- Upper end of a small vertical lift: it locates two guide rods and the top of the lead screw, and ties them to the case.
- Datum: the screw's axis, at the level where the carriage's rubber buffers meet this part.
- Rods: 8 across, 28 either side of the screw; they must be held at the top and can't be allowed to rise.
- Screw: 8 across, running in a 688 bearing (8 x 16 x 5).
- Case wall: 23 from the screw, parallel to the line of the rods, with 4.5 holes opposite each rod, 4 above the datum.
- The case's cover lies on this part, 8 above the datum, with M3 screws 14 from the screw on the side away from the wall, 15 either way along the rods' line.
- Load: up to 29 N sideways from each rod.

Rods and screw must stay parallel, or the carriage binds. That asks for one stiff piece with its three seats cut together. It is milled from 6061 aluminium, 46 x 76 x 8, with both rod seats and the bearing seat bored from below in the same set-up.

The rod seats are 6 deep, which leaves 2 of metal above as a stop, so the rods need no screws of their own. The bearing's seat is 5 deep and 0.01 under 16 for a light press. Above it a 12 mm hole leaves a shoulder for the outer ring and keeps clear of the inner one.

Two M4 threads enter the edge that lies against the wall, 8 deep at mid-thickness, and end well short of the rod seats. Two M3 holes run right through for the cover's screws. At 29 N a rod, the block is hardly stressed; the seats decide its thickness.

The part in CadQuery (millimetres):

```python
"""Lift head."""

import cadquery as cq

PITCH = {3: 0.5, 4: 0.7, 5: 0.8, 6: 1, 10: 1.5}
B688 = (8, 16, 5)
SEAT_FIT = 0.01
ROD_SPAN = 56
ROD_D = 8
ROD_SEAT = 6
BLOCK_W = 46
BLOCK_L = 76
BLOCK_T = 8
HEAD_TOP_BOLTS = [(14, -15), (14, 15)]

SEAT_688 = B688[1] - SEAT_FIT
ROD_Y = (-ROD_SPAN / 2, ROD_SPAN / 2)


def tapped(body, plane, points, size, depth):
    """Blind threads, with the tap drill three pitches deeper."""
    return (
        body.copyWorkplane(plane)
        .pushPoints(points)
        .circle(size / 2)
        .cutBlind(depth)
        .pushPoints(points)
        .circle((size - PITCH[size]) / 2)
        .cutBlind(depth + 3 * PITCH[size])
    )


# The outline, with the seats for the rods and the bearing in its underside
head = (
    cq.Workplane("XY")
    .box(BLOCK_W, BLOCK_L, BLOCK_T, centered=(True, True, False))
    .edges("|Z")
    .fillet(3)
    .pushPoints([(0, y) for y in ROD_Y])
    .circle(ROD_D / 2)
    .cutBlind(ROD_SEAT)
    .pushPoints([(0, 0)])
    .circle(SEAT_688 / 2)
    .cutBlind(B688[2])
)

# Lead-ins of the three seats
head = (
    head.faces("<Z")
    .edges("%CIRCLE")
    .filter(lambda e: e.IsClosed())
    .chamfer(0.3)
)

# Through holes for the shaft and the top bolts
head = (
    head.copyWorkplane(cq.Workplane("XY"))
    .pushPoints([(0, 0)])
    .circle((B688[1] - 4) / 2)
    .cutBlind(BLOCK_T)
    .pushPoints(HEAD_TOP_BOLTS)
    .circle(3 / 2)
    .cutBlind(BLOCK_T)
)

# Threads for the wall
wall_side = cq.Workplane("YZ", origin=(-BLOCK_W / 2, 0, 0))
head = tapped(head, wall_side, [(y, BLOCK_T / 2) for y in ROD_Y], 4, 8)

result = head
```
